Power, signals, gas and grease for a welding robot enter at the back of its cast base, through one removable part.

- Opening in the base: 196 × 68 mm. From its centre, M4 threads at (±102, ±40) and (0, ±40).
- Room on the face: 228 wide, 98 high.
- Five bought bulkhead sockets: power M48, signal M30, welding current M22, gas M12, grease M12. Each collar is 8 mm wider than its thread. The nuts behind are 5 mm wider than the thread across flats and must pass the opening.
- Each thread has a flat 0.8 mm deep; the socket mustn't turn when a plug is screwed on.
- Fingers must get between the plugs.
- IP54 with a flat gasket; dust and weld spatter outside.
- 400 a year.

The plate only has to be flat, stiff and full of accurate holes, so it is 4 mm S235, laser cut and powder coated. At 216 × 92 mm it overlaps the opening by 10 mm at the ends and 12 mm above and below, enough for gasket and screws. Six 4.5 mm holes take the M4 screws; the middle pair halves the 204 mm span that the gasket would otherwise have to bridge.

The three large sockets stand in a row at −63, 0 and 76 mm. The two M12 ones share the space at 40 mm, 19 above and below the middle. That leaves at least 15 mm between any two collars. The largest nut, 61 mm over its corners, still passes the 68 mm opening.

Each hole is 0.4 mm over its thread and has a matching flat, which the laser cuts at no extra step. So no socket needs a pin or a second spanner.

The power socket brings in 200 V, and powder and gasket part the steel from the earthed base. With powder under all six screw heads, the plate would have no sure earth. So two opposite corner screw holes are masked before coating, which keeps the powder off a 10 mm circle round each on the outer face. A toothed M4 washer, 8 mm across, under each of these two heads bonds the plate to the base through its screw. The 1 mm of bare steel left round the washer gets a dab of paint once the screw is tight.

The part in FreeCAD (millimetres):

```python
"""Connector plate."""

import FreeCAD as App
import Part
from FreeCAD import Vector

CLEAR = {3: 3.4, 4: 4.5, 5: 5.5, 6: 6.6, 8: 9, 10: 11, 16: 17.5}


def both_sides(*points):
    return [(u, side * v) for u, v in points for side in (1, -1)]


PANEL = (216, 92)
SHEET_T = 4
PANEL_SCREWS = both_sides((-102, 40), (0, 40), (102, 40))  # the first and last earth the plate: no powder within 10 across on the outer face, and a toothed washer
SOCKETS = {"Power socket": (48, (-63, 0)), "Signal socket": (30, (0, 0)), "Welding socket": (22, (76, 0)), "Gas inlet": (12, (40, -19)), "Grease inlet": (12, (40, 19))}  # thread, place
SOCKET_FLAT = 0.8  # on each socket's thread and in its hole, so that a plug doesn't turn it


def slab(size, radius, height):
    box = Part.makeBox(size[0], size[1], height, Vector(-size[0] / 2, -size[1] / 2, 0))
    upright = [e for e in box.Edges if e.BoundBox.ZLength > height / 2]
    return box.makeFillet(radius, upright)


def d_shape(d, flat, height):
    beyond_flat = Part.makeBox(d, 2 * d, height + 2, Vector(d / 2 - flat, -d, -1))
    return Part.makeCylinder(d / 2, height).cut(beyond_flat)


plate = slab(PANEL, 4, SHEET_T)
cutters = [Part.makeCylinder(CLEAR[4] / 2, SHEET_T, Vector(u, v, 0)) for u, v in PANEL_SCREWS]
for thread, place in SOCKETS.values():
    cutters.append(d_shape(thread + 0.4, SOCKET_FLAT, SHEET_T).translated(Vector(*place, 0)))

result = plate.cut(cutters)
Part.show(result)
```
